In a breaker's truck, a flat bar slides lengthwise and its stepped edge pushes a lock rod sideways. If the rod is blocked, the bar is forced away from it with up to 6 kN. This piece backs the bar.

Datum: the axis of a screw parallel to the bar; x points toward the rod, z up.

- Bar: x = 25 to 69, z = -4 to 4. It may give way by less than 1 mm. When its step meets the rod, a notch in its edge at x = 25 reaches 24 mm behind the rod's axis.
- The screw's turning tail, 14 mm in diameter, lies on the datum.
- A block under the bar must pass: x = 36 to 69, z = -14 to -4. Its screw heads reach z = 8.
- Supports: the steel floor at z = -18.5, and an upright steel plate with its face at x = 70, up to z = 18.5.
- Room: up to z = 24, and from 10 to 48 mm behind the rod's axis.
- Yearly need: 800.

A single flat plate across the bar can do this, so it is laser cut from 5 mm S355 and welded in.

It stands 26 to 31 mm behind the rod's axis, past the bar's notch. Its backing edge stands at x = 24.4, which leaves the bar 0.6 mm of play. The bar's 8 mm edge bears on the 5 mm plate over 40 mm²: 6 kN / 40 mm² = 150 MPa.

The foot is welded to the floor over 57 mm. It ends at x = 33.4, 2.6 mm short of the passing block. From the backing edge an arm reaches over the bar to x = 70, where it is welded to the upright plate. The force is then held at both sides of the bar, not by the foot alone. The arm's underside at z = 10 clears the screw heads by 2 mm. A 20 mm hole leaves 3 mm all round the screw's tail.

CAD program (build123d, mm):

```python
"""Cam bar guide. Backs the bar against the lock rod, and bridges the way of the block under the bar.

x and z are the brief's; y = 0 is the plate's face toward the rod, 26 mm behind the rod's axis, and y points away from the rod."""

import math
from build123d import *

O = (0, 0)
RIGHT = (1, 0, 0)
BACK = (0, 1, 0)
UP = (0, 0, 1)
RAIL_Z = 4
TRUCK_T = 3
SCREW_Z = RAIL_Z + 21.5
SCREW_TAIL_D = 14
NUT_BRACKET_TOP = 44
CAM_BAR_X = (25, 69)
CAM_BAR_T = 8
ROD_GUIDE_X = CAM_BAR_X[1] + 1
CAM_GUIDE_T = 5


def corner(before, here, after):
    """Start, middle and end of the arc that rounds a corner (u, v, radius)."""
    a, b, c = (Vector(*p[:2]) for p in (before, here, after))
    back, on = (a - b).normalized(), (c - b).normalized()
    half = math.radians(back.get_angle(on)) / 2
    reach = here[2] / math.tan(half)
    return [b + back * reach, b + (back + on).normalized() * (here[2] / math.sin(half) - here[2]), b + on * reach]


def outline(*points):
    """A closed outline; a third number rounds that corner."""
    corners = [corner(points[k - 1], p, points[(k + 1) % len(points)]) if len(p) > 2 and p[2] else [Vector(*p[:2])] for k, p in enumerate(points)]
    with BuildSketch() as sketch:
        with BuildLine():
            for here, following in zip(corners, corners[1:] + corners[:1]):
                if len(here) == 3:
                    ThreePointArc(*here)
                if (following[0] - here[-1]).length > 1e-6:
                    Line(here[-1], following[0])
        make_face()
    return sketch.sketch


SKETCH_PLANES = {"X": (Plane.YZ, RIGHT), "Y": (Plane.XZ, BACK), "Z": (Plane.XY, UP)}


def pad(axis, sketch, start, end, mode=Mode.ADD):
    plane, way = SKETCH_PLANES[axis]
    extrude(Pos(Vector(way) * min(start, end)) * (plane * sketch), abs(end - start), dir=way, mode=mode)


def boss(axis, d, start, end, spots=(O,), mode=Mode.ADD):
    with BuildSketch() as circles:
        with Locations(*spots):
            Circle(d / 2)
    pad(axis, circles.sketch, start, end, mode)


def drill(axis, d, start, end, spots=(O,)):
    boss(axis, d, start, end, spots, Mode.SUBTRACT)


back, mouth, floor, top = CAM_BAR_X[0] - 0.6, CAM_BAR_T / 2 + 1, RAIL_Z + TRUCK_T - SCREW_Z, NUT_BRACKET_TOP - SCREW_Z
with BuildPart() as plate:
    pad("Y", outline((-24, floor), (back + 9, floor), (back + 9, -mouth), (back, -mouth, 0.5), (back, mouth + 5, 2), (ROD_GUIDE_X, mouth + 5), (ROD_GUIDE_X, top), (-24, top, 12)), 0, CAM_GUIDE_T)
    drill("Y", SCREW_TAIL_D + 6, 0, CAM_GUIDE_T)

result = plate.part
```
